- Handle for the drawers of a bedroom chest, gripped with the fingertips. Needed: 11 per chest, 220 a year.
- It sits on a flat painted face. The smallest drawer has 87 mm of flat height.
- A 4 mm wood screw comes through a 4.4 mm hole in that face and reaches 18 mm beyond it, on the knob's axis.
- Pull: 40 N, straight out or at an angle.
- A glass door folds back in front of some of the drawers. Its pane stops 24 mm from the face that the knob sits on, and the knob must not touch it.
- No sharp edges: children and knitwear brush past. Painted finish.

The pane sets the length: 22 mm keeps 2 mm clear of it. Within that, the screw needs 18 mm, so its 2.8 mm pilot is 18.5 mm deep and leaves 3.5 mm under the crown of the domed head.

The head is 35 mm across and the neck 18 mm. This gives the fingertips a groove 8.5 mm deep and 8 mm wide to pull behind. The base is also 35 mm across, so a pull at an angle is spread over the painted face and doesn't rock the knob on its screw.

It is maple, turned from dowel. The wood is dense enough to hold a screw in end grain and to take a smooth coat of paint. A lathe with a round-nosed tool makes the whole profile. The neck's corners have 3 mm coves for that tool, and the rims are rounded to 3 mm so that nothing snags.

The part in FreeCAD (millimetres):

```python
"""Drawer knob."""

import math
import FreeCAD as App
import Part
from FreeCAD import Vector

DRAWER_KNOB = dict(head=35, base=35, neck=18, base_h=4, under_h=12, rim_h=19, length=22,
                   edge_r=3, cove_r=3, screw=4, pilot=18.5)
PILOT = {3: 2.1, 3.5: 2.5, 4: 2.8, 5: 3.5}


def knob_profile(knob):
    """Half section: a base, a neck and a domed head, with its corners still sharp. x is the radius, z the axis."""
    head, base, neck = knob["head"] / 2, knob["base"] / 2, knob["neck"] / 2
    base_h, under_h, rim_h, length = knob["base_h"], knob["under_h"], knob["rim_h"], knob["length"]
    dome_r = (head ** 2 + (length - rim_h) ** 2) / (2 * (length - rim_h))
    dome_mid = Vector(head / 2, 0, length - dome_r + math.sqrt(dome_r ** 2 - (head / 2) ** 2))
    points = [Vector(x, 0, z) for x, z in
              [(0, length), (0, 0), (base, 0), (base, base_h), (neck, base_h + 1),
               (neck, under_h - 1), (head, under_h), (head, rim_h)]]
    outline = Part.makePolygon(points)
    dome = Part.Arc(points[-1], dome_mid, points[0]).toShape()
    return Part.Face(Part.Wire(outline.Edges + [dome]))


def is_rim(edge, radius):
    # a full circle has a single vertex
    ends = edge.Vertexes
    return len(ends) == 1 and abs(math.hypot(ends[0].X, ends[0].Y) - radius) < 0.01


knob = DRAWER_KNOB

turned = knob_profile(knob).revolve(Vector(0, 0, 0), Vector(0, 0, 1), 360)
rims = [e for e in turned.Edges if is_rim(e, knob["head"] / 2) and e.Vertexes[0].Z > 1]
turned = turned.makeFillet(knob["edge_r"], rims)
coves = [e for e in turned.Edges if is_rim(e, knob["neck"] / 2)]
turned = turned.makeFillet(knob["cove_r"], coves)

pilot_hole = Part.makeCylinder(PILOT[knob["screw"]] / 2, knob["pilot"])

result = turned.cut(pilot_hole)
Part.show(result)
```
